Rotor shaft of a small fan, 5,000 rpm for five years. Heights are from the lower face of the lower bearing.

- Ball bearings with 4 mm bores at heights 0 to 4 and 14.7 to 18.7. Their inner rings must slide on the shaft, so that a 5 N spring can load both.
- Brass bush with a 3.96 mm H7 bore from 22.9 to 28.4, where a step stops the shaft. It is to be held by press fit alone.
- Under the lower bearing: a 0.5 mm shim, then a standard circlip DIN 471, 4 x 0.4 mm. The clip must go on by a plain push along the axis, deep in a narrow well.
- The well's floor is at -3.4 mm, and the shaft may move 0.8 mm towards it.
- A drop pulls 250 N through the clip.
- 200,000 a year.

One diameter does both jobs. Ground to 3.99 mm h6, the shaft slides in the bearings' 4 mm bores and is still 0.010 to 0.030 mm tight in the bush. With no step along it, it can be ground centreless.

I use stainless steel 420: turned at both ends, hardened, then ground. It resists wear under the inner rings and rust.

The clip's groove is the standard 3.8 x 0.5 mm. Its loaded flank lies 0.9 mm under the bearing, the thickness of shim and clip. That flank has only 1.16 mm², so 250 N presses with 215 MPa, a second reason for hardening.

Below the groove the end tapers to 2.9 mm over 0.9 mm. This cone spreads the clip as it is pushed on, so no pliers need to reach into the well. The shaft is 30.6 mm long and ends 1.2 mm above the well's floor, which leaves 0.4 mm when the rotor is pushed in. A 0.3 mm chamfer leads the other end into the bush.

The model, in FreeCAD:

```python
"""Shaft, from its lower end, which lies 2.2 mm under the lower face of the lower bearing.
TUBE_Z is that face's height in the fan, and YOKE_TOP that of the step in the bush."""

import FreeCAD as App
import Part
from FreeCAD import Vector

YOKE_Z = 10.4
YOKE_H = 22.5
SHAFT_D, CHAMFER = 3.99, 0.3  # pressed into the bush; it slides in the 684 bearings, so that the spring loads both
TIP_D, TIP_L, GROOVE_Z = 2.9, 0.9, 1.3  # the cone that spreads the circlip, and the groove's flank on which it bears
RING_T = 0.4
RING_GROOVE_D = 3.8
RING_GROOVE_W = 0.5
SHIM_T = 0.5
TUBE_Z = 4.5
YOKE_TOP = YOKE_Z + YOKE_H
RING_Z = TUBE_Z - SHIM_T - RING_T
SHAFT_Z = RING_Z - GROOVE_Z
SHAFT_L = YOKE_TOP - SHAFT_Z


def turned(*outline):
    """The solid of revolution of an outline of (radius, height)."""
    points = [Vector(r, 0, z) for r, z in outline]
    face = Part.Face(Part.makePolygon(points + points[:1]))
    return face.revolve(Vector(0, 0, 0), Vector(0, 0, 1), 360)


shaft = turned(
    (0, 0),
    (TIP_D / 2, 0),
    (SHAFT_D / 2, TIP_L),
    (SHAFT_D / 2, GROOVE_Z),
    (RING_GROOVE_D / 2, GROOVE_Z),
    (RING_GROOVE_D / 2, GROOVE_Z + RING_GROOVE_W),
    (SHAFT_D / 2, GROOVE_Z + RING_GROOVE_W),
    (SHAFT_D / 2, SHAFT_L - CHAMFER),
    (SHAFT_D / 2 - CHAMFER, SHAFT_L),
    (0, SHAFT_L),
)

result = shaft
Part.show(result)
```
